When led by hand, a tug may drive only while its tiller is lowered between 12° and 70° from upright, and this part tells a sensor so. It turns with the tiller on a 15.95 mm hinge pin. The inductive sensor is fixed straight below the pin, with its face 27 mm from the axis; it sees steel within 4 mm, and notices an edge up to 11° before the edge reaches its middle. With the tiller upright, a 12 mm bar fixed to the tiller runs parallel to the pin, 40 mm behind and 31 mm below it. A fixed 14 mm spacer lies 34.4 mm from the axis, in the part's path. Along the pin there is room from 12 to 32.5 mm off the middle, where the hinge's bush ends, and the sensor is centred at 26. The tiller turns forward through 80°. 120 a year.

The sensor needs steel close by inside the drive zone and none outside it, so the part is a disc with one raised lobe. The lobe's radius is 25 mm: 2 mm from the sensor's face, and still 2.4 mm clear of the fixed spacer. The rest is a hub of 16 mm radius, 11 mm from the face and out of range.

Because the sensor notices an edge 11° early, the lobe covers only 23° to 59° of tiller angle. The signal then changes at about 12° and 70°.

A screw on a round pin could slip and shift the zone. So an arm ends in a fork, 12.3 mm wide, that grips the tiller's bar and fixes the angle. The M5 set screw only stops the cam from sliding along the pin. All of this is one flat outline in 10 mm S235, cut by laser, with the bore reamed to 16 mm and zinc plating to follow.

CAD program (CadQuery, mm):

```python
"""Zone cam."""

import math
import cadquery as cq

HEAVY = 10
BAR_AT = (40, -31)
BAR_D = 12
DRIVE_ZONE = (12, 70)  # the tiller's angles between its upper and its lower brake zone
ZONE_LEAD = 11  # degrees: the rim of the sensor's face meets the lobe so much earlier than its axis does
CAM_BORE = 16
CAM_HUB = 16
CAM_LOBE = 25
CAM_ARM = 8
SIDES = (-1, 1)


def polar(radius, angle):
    return radius * math.cos(math.radians(angle)), radius * math.sin(math.radians(angle))


(y, z), (first, last), jaw = BAR_AT, [-90 - angle + side * ZONE_LEAD for side, angle in zip(SIDES, DRIVE_ZONE)], BAR_D / 2 + 5

lobe = (
    cq.Workplane("YZ")
    .lineTo(*polar(CAM_LOBE, last))
    .threePointArc(polar(CAM_LOBE, (first + last) / 2), polar(CAM_LOBE, first))
    .close()
    .extrude(HEAVY)
)
hub = cq.Workplane("YZ").circle(CAM_HUB).extrude(HEAVY)
arm = (
    cq.Workplane("YZ")
    .center(y / 2, z / 2)
    .slot2D(math.hypot(y, z) + 2 * CAM_ARM, 2 * CAM_ARM, math.degrees(math.atan2(z, y)))
    .extrude(HEAVY)
)
clamp = cq.Workplane("YZ").center(y - 2, z).rect(2 * jaw, 2 * jaw).extrude(HEAVY).edges("|X").fillet(3)
bar_slot = cq.Workplane("YZ").center(y + jaw, z).slot2D(2 * jaw + BAR_D + 0.3, BAR_D + 0.3).extrude(HEAVY)
bore = cq.Workplane("YZ").circle(CAM_BORE / 2).extrude(HEAVY)
screw = cq.Workplane("XY", origin=(HEAVY / 2, 0, 0)).circle(5 / 2).extrude(2 * CAM_HUB)  # M5

result = hub.union(lobe).union(arm).union(clamp).cut(bar_slot).cut(bore).cut(screw)
```
